An epoxy pull rod works the live contact of a 12 kV breaker from an earthed lever. We need the metal end that joins the rod to the contact's stem; the epoxy is cast round it.

Zero is the lower face of a conical washer, 29 mm across with a 13 mm bore, which the part presses upward. The stem's M12 thread starts 7 mm above zero and is 26 mm deep. The joint is tightened by turning the whole rod with 35 N m, which gives 14.6 kN.

Below, the epoxy starts at −10 mm and is 34 mm across. The mould must seal on the metal there. An earthed steel cup begins inside the same epoxy at −96 mm, and 75 kV impulse stands between the two.

In service the rod pushes with up to 2.7 kN, and pulls when the breaker opens. Quantity: 6,000 a year.

The upper end is an M12 thread reaching 27 mm above the washer's face: 20 mm engage, and 6 mm remain before the hole ends. The clamping force puts 14,600 / 84 = 174 MPa into the thread, which C45 carries. A 26 mm collar presses the dished washer, which must be fitted hollow side up: its inner edge, 13 mm across, then stands on the collar, and its rim on the 40 mm clamp plate above. The breaker is still drawn with the washer the other way up: it stands on its rim, 29 mm across, which overhangs the collar by 1.5 mm all round, so that only the collar's edge bears on the cone. It must be turned over before the joint is tightened. A 30 mm collar would carry the rim, but the inner edge would then lie over the clamp plate's 13.5 mm hole.

Under the collar is a 14 mm neck. The mould seals on it, and 35 N m twist it with 65 MPa.

The cast-in root has three lands of 22 mm with grooves between them. The rod's push acts on the root's end and two shoulders, its pull on three shoulders of 226 mm² each. The lands are knurled, because the tightening torque passes through the epoxy: 35 N m / 11 mm = 3.2 kN, over about 900 mm², is 3.5 MPa.

The root ends at −45 mm, which leaves 51 mm of epoxy to the earthed cup. Its end is rounded by 6 mm to even the field. The stud is turned from bar and zinc-plated.

The part in FreeCAD (millimetres):

```python
"""Rod stud."""

import math
import FreeCAD as App
import Part
from FreeCAD import Vector

STEM_Z = 272
STEM_M = 12
STEM_CONE_L = 9
STEM_END = STEM_Z - STEM_CONE_L
STUD_THREAD = 20
CLAMP_T = 3
CONE_WASHERS = {10: (23, 10.5, 2.5), 12: (29, 13, 3)}  # DIN 6796
STEM_WASHER_H = CONE_WASHERS[STEM_M][2] + 0.4  # tightened to 35 N m, 14.6 kN, it is still dished, and follows the copper as it settles
FOILS = 96
FOIL_T = 0.1
FLEX_T = FOILS * FOIL_T
CLAMP_Z = STEM_Z - FLEX_T - CLAMP_T
STUD_Z = CLAMP_Z - STEM_WASHER_H
STUD_COLLAR = 6
STUD_TIP = STEM_END - STUD_Z + STUD_THREAD
STUD_ROOT_D = 22
STUD_WAIST = 14


def contour(*corners):
    """Edges through corners (radius, height) of half the section of a turned piece."""
    return Part.makePolygon([Vector(r, 0, z) for r, z in corners]).Edges


def stud_root():
    """The grooved end of the stud that the rod is cast round, from the collar down. The mould seals on its neck; its lands are knurled."""
    r, waist = STUD_ROOT_D / 2, STUD_WAIST / 2
    grooves = [corner for z in (-19, -30) for corner in ((r, z), (waist, z), (waist, z - 6), (r, z - 6))]
    end_r = 6
    centre = Vector(r - end_r, 0, -45 + end_r)
    middle = centre + Vector(1, 0, -1) * (end_r * math.sqrt(0.5))
    end_round = Part.Arc(Vector(r, 0, -45 + end_r), middle, Vector(r - end_r, 0, -45)).toShape()
    return [
        *contour((waist, -STUD_COLLAR), (waist, -14), (r, -14), *grooves, (r, -45 + end_r)),
        end_round,
        *contour((r - end_r, -45), (0, -45)),
    ]


stem = contour(
    (0, -45),
    (0, STUD_TIP),
    (STEM_M / 2 - 1, STUD_TIP),
    (STEM_M / 2, STUD_TIP - 1),
    (STEM_M / 2, 0),
    (13, 0),  # the conical washer's inner edge must stand on this face, hollow side up
    (13, -STUD_COLLAR),
    (STUD_WAIST / 2, -STUD_COLLAR),
)
section = Part.Face(Part.Wire(stem + stud_root()))
stud = Part.makeSolid(section.revolve(Vector(0, 0, 0), Vector(0, 0, 1), 360))

result = stud
Part.show(result)
```
